A welding robot's hollow base stands on a plinth, and cables hang in a loop inside it. This part closes the opening in the base's underside against dust and splashes (IP54).

Datum: centre of the opening, on the underside.
- The opening is 148 x 138 mm. Round it lies a recess of 176 x 166, corner radius 16, 6 deep.
- A 1.5 mm rubber gasket lies on the recess floor.
- M4 threads in that floor: four at (±78, ±73), two at (±81, 0), two at (0, ±76). The screw heads are 2.2 mm high.
- Nothing may stand below the underside, or the robot rocks on its plinth.
- Load: the gasket's pressure and a few loose cables.
- The inside can be damp, and nobody sees the part once the robot stands.
- 3,000 a year.

The recess settles the thickness. Of its 6 mm the gasket takes 1.5 and the screw heads 2.2, which leaves 2.3. A 2 mm sheet fits and keeps the heads 0.3 inside the underside.

The part is flat, so it is laser-cut and needs no tool. Galvanised DX51D resists the damp without paint, which would add cost on a face that nobody sees. Tumbling takes the burr off the edges, which would otherwise cut the gasket or a fitter's hand.

The outline is 175 x 165 with corners of 15.5, so it drops into the recess with 0.5 mm all round. The eight holes are 4.5 for M4. The screws stand 73 to 78 mm apart, and the flat sheet presses the gasket between them without a stiffening rim.

The model, in build123d:

```python
"""Floor cover, the way up it lies in the base. Its lower face is z = 0, which is 2.5 above the base's underside."""

import math
from functools import cache
from typing import NamedTuple
from build123d import *

PITCH = {3: 0.5, 4: 0.7, 5: 0.8, 6: 1, 8: 1.25, 10: 1.5, 12: 1.75}
CLEARANCE = {3: 3.4, 4: 4.5, 5: 5.5, 6: 6.6, 8: 9, 10: 11, 16: 18}  # ISO 273, medium, save that M16 has 18 in place of 17.5
COUNTERBORE = {3: 6.5, 4: 8, 5: 10, 6: 11, 8: 15, 10: 18}
LEAD_IN = 0.5
DRILL_POINT = 140
FLOOR_GASKET = 1.5  # over the floor cover
FLOOR_COVER = (176, 166)
FLOOR_COVER_T = 2
FLOOR_RIM = 14
FLOOR_RECESS = 6
X, Y, Z = Vector(1, 0, 0), Vector(0, 1, 0), Vector(0, 0, 1)


def facing(origin, way, side=None):
    """A place with its z along way and its x along side."""
    return Plane(origin, x_dir=side or (Y if abs(way.X) > 0.9 else X), z_dir=way).location


def point(place, x=0, y=0, z=0):
    return (place * Pos(x, y, z)).position


def heading(place, way):
    return point(place, *way) - place.position


class Holes(NamedTuple):
    """Like holes. kind: drill, tap, ream, bore (drilled and bored), sink (flat floor), pocket (milled) or seat (bored to H7). cored: what is open before the cut."""
    mouths: list
    out: Vector
    d: float
    depth: float
    kind: str = "drill"
    through: bool = False
    above: float = 0  # metal that stands over the mouth
    cored: float = 0
    fine: float = 0  # pitch of a fine thread

    @property
    def pitch(self):
        return self.fine or PITCH[self.d]

    @property
    def drilled(self):
        """Diameter and depth of the drill that goes before a tap or reamer."""
        if self.kind == "tap":
            return round(self.d - self.pitch + 0.01, 1), self.depth + (0 if self.through else math.ceil(2 * self.pitch))
        return (round(self.d - (0.2 if self.d < 13 else 0.5), 1), self.depth + (0 if self.through else 1)) if self.kind in ("ream", "bore") else (self.d, self.depth)

    def seen_from(self, place):
        return self._replace(mouths=[point(place.inverse(), *p) for p in self.mouths], out=heading(place.inverse(), self.out))

    def threads(self):
        return [{"male": False, "d": self.d, "pitch": self.pitch, "from": p, "to": p - self.out * self.depth} for p in self.mouths]


class Screws(NamedTuple):
    """A screwed joint: points on the tapped face, the way to the heads, and the thickness under them."""
    points: list
    out: Vector
    d: int
    grip: float
    length: float
    standard: str = "ISO4762"

    def at(self, height):
        return [Vector(p) + self.out * height for p in self.points]

    def tapped(self, wall=0, above=0):
        return Holes(self.at(0), self.out, self.d, wall or math.ceil(self.length - self.grip + 1.5 * PITCH[self.d]), "tap", bool(wall), above)

    def clear(self, top=None, bottom=0):
        top = self.grip if top is None else top
        return Holes(self.at(top), self.out, CLEARANCE[self.d], top - bottom, through=True)

    def sunk(self, top):
        return Holes(self.at(top), self.out, COUNTERBORE[self.d], top - self.grip, "sink")


FLOOR_SCREWS = Screws([Vector(i * (FLOOR_COVER[0] / 2 - inset), j * (FLOOR_COVER[1] / 2 - inset), FLOOR_RECESS) for i in (-1, 0, 1) for j in (-1, 0, 1) if i or j
                       for inset in [FLOOR_RIM / 2 + 3 * abs(i * j)]], -Z, 4, FLOOR_GASKET + FLOOR_COVER_T, 10, "ISO7380")
FLOOR_COVER_AT = Pos(0, 0, FLOOR_RECESS - FLOOR_SCREWS.grip)


def cut(*groups):
    """Cuts holes from the piece being built."""
    for holes in groups:
        r, (pilot, deep), top = holes.d / 2, holes.drilled, holes.above
        wall = [(r + LEAD_IN, top), (r + LEAD_IN, 0), (r, -LEAD_IN)][not top:] if holes.kind == "seat" else [(r, top)]
        floor = [(0, -holes.depth)]
        if holes.kind in ("drill", "tap", "ream") and not holes.through:
            floor = [(pilot / 2, -holes.depth), (pilot / 2, -deep)] * (deep > holes.depth) + [(0, -deep - pilot / 2 / math.tan(math.radians(DRILL_POINT / 2)))]
        with Locations(*[facing(mouth, holes.out) for mouth in holes.mouths]):
            add(turned(tuple([(0, top), *wall, (r, -holes.depth), *floor])), mode=Mode.SUBTRACT)


@cache
def turned(profile):
    """A solid of revolution about Z from (radius, z) corners."""
    with BuildPart() as solid:
        with BuildSketch(Plane.XZ):
            with BuildLine():
                Polyline(*profile, close=True)
            make_face()
        revolve(axis=Axis.Z)
    return solid.part


@cache
def outline(*corners, radius=0):
    """A face through the corners, all rounded."""
    with BuildSketch() as shape:
        with BuildLine():
            Polyline(*corners, close=True)
        make_face()
        if radius:
            fillet(shape.vertices(), radius)
    face = shape.sketch.face()
    return face if face.normal_at().Z > 0 else -face


def mirrored(*half):
    """Corners of an outline that is symmetric about its x."""
    return (*half, *[(x, -y) for x, y in half[::-1] if y])


def floor_plan(inset):
    """The floor cover's recess, and what lies within it."""
    long, wide = (size / 2 - inset for size in FLOOR_COVER)
    return outline(*mirrored((long, wide), (-long, wide)), radius=max(16 - inset, 8))


with BuildPart() as cover:
    extrude(floor_plan(0.5), FLOOR_COVER_T)
    cut(FLOOR_SCREWS.clear().seen_from(FLOOR_COVER_AT))

result = cover.part
```
